A hybrid stepper's rotor has four toothed iron cores, each a stack of stamped sheets. This is the sheet that closes a core. The other sheets will share its outline, so its teeth set the motor's torque.

- Stator: bore 38 mm, eight poles 45 degrees apart, two phases, full step 1.8 degrees. Its teeth fill 0.42 of their pitch.
- The rotor may stand up to 0.046 mm off centre.
- Shaft seat: 13.02 mm, a press fit. In one core of the four, this sheet lies against the shaft's collar, over a grinding groove of 12.62 mm, and hangs on its pegs.
- The sheet before it has four pegs, 2.02 mm thick and 0.25 high, on a 24 mm circle at 45 degrees to a tooth gap. They must hold in this sheet, and nothing may stand out of its far face, which lies against a flat neighbour.
- The finished core is ground outside.
- 120,000 a year.

A 1.8 degree step with two phases needs 360 / (4 x 1.8) = 50 teeth. The ground outside is 37.85 mm, a gap of 0.075; with the rotor 0.046 off centre, 0.029 remains.

Once ground, each tooth fills 0.42 of the pitch, like the stator's, so its tip is 1.0 mm wide. The gaps are then 0.8 deep and narrow from 1.4 mm at the mouth to 0.9 at the root, which leaves the tooth thicker where it joins the disc.

The sheet is stamped from 0.5 mm electrical steel, 38.05 across, which leaves 0.1 a side to grind off. A sheet stamped to 37.85 would end up too small: losing the same 0.1 to the wheel, it would widen the air gap from 0.075 to 0.175. The gaps are stamped 0.9 deep, and their sides run straight out through the stock, so the ground teeth keep their 0.42. Four plain 2.00 mm holes take the pegs with 0.02 of interference. The pegs reach only halfway through, so the far face stays flat. The rest of the core can come from the same die, with the peg punches stopping half way. The bore is 13.00, which gives 0.02 of press on the shaft's seat; over the groove there is none, and the pegs hold the sheet.

CAD program (CadQuery, mm):

```python
"""Rotor end lamination."""

import math
import cadquery as cq

SHEET = 0.5
BORE = 38
TOOTH_SHARE, TOOTH_DEPTH = 0.42, 0.8
PEG_D = 2  # the other sheets' pegs, half sheared; this sheet has holes for them
AIR_GAP = 0.075
ROTOR_D = BORE - 2 * AIR_GAP  # as ground
GRIND_STOCK = 0.1  # a side, ground off the finished core
ROTOR_TEETH = 50
TOOTH_STEP = 360 / ROTOR_TEETH
CORE_PEG_CIRCLE = 24
SEAT_D = 13


def gap_corners(tip, root, step):
    """The gap between two teeth, straight up from the origin; it runs out past their tips."""
    mouth = tip * math.sin(math.radians((1 - TOOTH_SHARE) * step / 2))
    past = tip + 0.6
    right = [(mouth * 0.65, root), (mouth, math.sqrt(tip ** 2 - mouth ** 2)), (mouth, past)]
    return right + [(-x, y) for x, y in reversed(right)]


# the gaps are laid out from the ground size, and run out through the stock
gap = (
    cq.Workplane("XY")
    .polyline(gap_corners(ROTOR_D / 2, ROTOR_D / 2 - TOOTH_DEPTH, TOOTH_STEP))
    .close()
    .extrude(SHEET)
    .val()
)
gaps = (
    cq.Workplane("XY")
    .polarArray(0, 0, 360, ROTOR_TEETH)
    .eachpoint(lambda loc: gap.moved(loc))
)

lamination = (
    cq.Workplane("XY")
    .circle(ROTOR_D / 2 + GRIND_STOCK)
    .extrude(SHEET)
    .cut(gaps)
    .cut(cq.Workplane("XY").circle(SEAT_D / 2).extrude(SHEET))
    .cut(
        cq.Workplane("XY")
        .polarArray(CORE_PEG_CIRCLE / 2, 45, 360, 4)
        .circle(PEG_D / 2)
        .extrude(SHEET)
    )
)

result = lamination
```
